Behind a stacker's mast, a gap beside the central post lets dust into the electrics. This part closes it on the near side and carries on the slope of the truck's front cover.

- Datum: x = 0 on the rear face of an 8 mm bulkhead, z = 0 at its top edge, y from the truck's centreline toward this side.
- Post: side at y = 60.
- Front cover: starts at x = 128. Its top, carried on, passes x = 127, z = -29 and rises toward the mast at 43°.
- Side wall: inner face y = 424. Its top edge is at z = 15, and falls from x = 55 to z = -37 at x = 127.
- M5 screws come through the bulkhead at y = 150 and 285, z = -20, and can't be reached from behind.
- A shelf lies below at z = -55, with screw heads up to z = -35.
- A lamp's lead, 4 mm thick in a 12 mm grommet, comes out toward the mast at y = 400, x = 18, z = 30.
- Nothing heavier than a hand control's cable rests on it. 300 a year.

Seen from the side this is a roof: up the front cover's slope, over a ridge, and down to the bulkhead. I fold it from 2 mm DC01 sheet, laser-cut with all its holes.

The front slope climbs at 43° to a ridge at x = 40, z = 52, with a 10 mm inside radius. It comes back down at 45°, where the lamp's 12 mm hole is, and ends in an upright leg on the bulkhead. Two 6.4 mm holes there take press-in nuts, so the screws can be driven from the mast side alone.

The side wall's top edge lies below the slope and would leave a wedge open. A third fold sends a flange down inside the wall, 1 mm off it. It is short at the front and deeper toward the ridge, as the gap grows. The other edge stops 3 mm from the post.

CAD program (build123d, mm):

```python
"""Near deck cover. The brief's x = 0 and z = 0 lie at x = 123 and z = 1345 here, and its y runs toward -y."""

import math
from build123d import *

HALF = 430
WALL_T = 6
WALL_L = 250
WALL_IN = HALF - WALL_T
BULK_X = 115
BULK_T = 8
BULK_BACK = BULK_X + BULK_T
SHELF_Z, SHELF_T = 1280, 10
SLOPE, SLOPE_Z, RIDGE_X = 43, 1316, 163  # the top slopes down from the ridge, through z = 1316 at the seam
DECK_SCREWS, DECK_SCREW_Z, SHEET_T = (150, 285), 1325, 2
POST_W = 120
FOOT_T = 10
POST_Z = SHELF_Z + SHELF_T + FOOT_T
X, Y, Z = Vector(1, 0, 0), Vector(0, 1, 0), Vector(0, 0, 1)
CUT = Mode.SUBTRACT


def sin(angle):
    return math.sin(math.radians(angle))


def cos(angle):
    return math.cos(math.radians(angle))


def tan(angle):
    return math.tan(math.radians(angle))


def side(y):
    return Plane.XZ.offset(-y)


def facing(at, way, across=None):
    """A place at a point, with its z along way."""
    way = Vector(way)
    return Location(Plane(Vector(at), x_dir=across or (X if abs(way.X) < 1e-6 else Y if abs(way.Y) < 1e-6 else Z), z_dir=way))


def oblong(u0, u1, v0, v1, r=0):
    return [(u, v, r) if r else (u, v) for u, v in ((u0, v0), (u1, v0), (u1, v1), (u0, v1))]


def outline(plane, points):
    """A polygon on a plane; a third number rounds that corner."""
    with BuildSketch(plane) as sketch:
        Polygon(*[p[:2] for p in points], align=None)
        for p in points:
            if len(p) > 2:
                fillet(sketch.vertices().sort_by_distance((p[0], p[1], 0))[0], p[2])
    return sketch.sketch


def plate(plane, points, way, mode=Mode.ADD):
    extrude(outline(plane, points), way.length, dir=way.normalized(), mode=mode)


def boss(points, way, d, length, mode=Mode.ADD):
    with Locations(*[facing(p, way) for p in points]):
        Cylinder(d / 2, length, align=(Align.CENTER, Align.CENTER, Align.MIN), mode=mode)


def drill(points, way, d, depth):
    boss(points, way, d, depth, CUT)


def strip(plane, points, t, way, r=None):
    """A bent strip: its thickness lies left of the line through the points; a third number is that bend's inside radius."""
    spots = [Vector(*p[:2]) for p in points]
    lefts = [Z.cross(b - a).normalized() for a, b in zip(spots, spots[1:])]
    near, far = [], []
    for k, (p, spot) in enumerate(zip(points, spots)):
        a, b = lefts[max(k - 1, 0)], lefts[min(k, len(lefts) - 1)]
        across, turn, inside = spot + (a + b) * (t / (1 + a.dot(b))), a.cross(b).Z, p[2] if len(p) > 2 else r or t
        radii = [(), ()] if a is b else [(inside + t,), (inside,)] if turn > 0 else [(inside,), (inside + t,)]
        near.append((spot.X, spot.Y, *radii[0]))
        far.append((across.X, across.Y, *radii[1]))
    plate(plane, near + far[::-1], way)


def flange(a, b, out, toward, t, leg, angle=90):
    """A flange on the edge a to b of the face inside the bend, radius t. leg: its length, or its outline as (along the edge, along the leg)."""
    a, b = Vector(a), Vector(b)
    along, centre = (b - a).normalized(), a + toward * t
    revolve(Face(Wire.make_polygon([a, b, b - toward * t, a - toward * t])), Axis(centre, out.cross(toward)), angle)
    way, back = out * cos(angle) + toward * sin(angle), out * sin(angle) - toward * cos(angle)
    shape = leg if isinstance(leg, list) else oblong(0, (b - a).length, 0, leg)
    plate(Plane(centre + back * t, x_dir=along, z_dir=along.cross(way)), shape, back * t)


def slope_at(x, y):
    """A place on the sloping top, with x across the truck."""
    return facing((x, y, SLOPE_Z - (x - WALL_L) * tan(SLOPE)), (sin(SLOPE), 0, cos(SLOPE)), Y)


def lamp_lead_at(s):
    """Where a line lamp's lead leaves the deck cover's rear slope."""
    return facing((BULK_BACK + 18, s * 400, slope_at(RIDGE_X, 0).position.Z - (RIDGE_X - BULK_BACK) + 18), Z - X)


INTO_SLOPE = Vector(-sin(SLOPE), 0, -cos(SLOPE))
s = -1

ridge, end = slope_at(RIDGE_X, 0).position, slope_at(WALL_L - 0.5, 0).position
inner, outer, down = POST_W / 2 + 3, WALL_IN - 1 - 2 * SHEET_T, Vector(cos(SLOPE), 0, -sin(SLOPE))
knee = ridge.Z - (RIDGE_X - BULK_BACK)
with BuildPart() as deck:
    strip(side(s * inner), [(end.X, end.Z), (ridge.X, ridge.Z, 10), (BULK_BACK, knee), (BULK_BACK, POST_Z + 11)], SHEET_T, Y * (s * (outer - inner)))
    a, b = (p + Y * (s * outer) + INTO_SLOPE * SHEET_T for p in (ridge + down * 14, end - down * 2))
    span = (b - a).length
    flange(a, b, Y * s, INTO_SLOPE, SHEET_T, [(0, 0), (span, 0), (span, 16), (20, 52), (-11, 52), (-11, 8)])
    drill([(BULK_BACK, s * y, DECK_SCREW_Z) for y in DECK_SCREWS], X, 6.4, SHEET_T)
    drill([lamp_lead_at(s).position], X - Z, 12, SHEET_T + 1)

result = deck.part
```
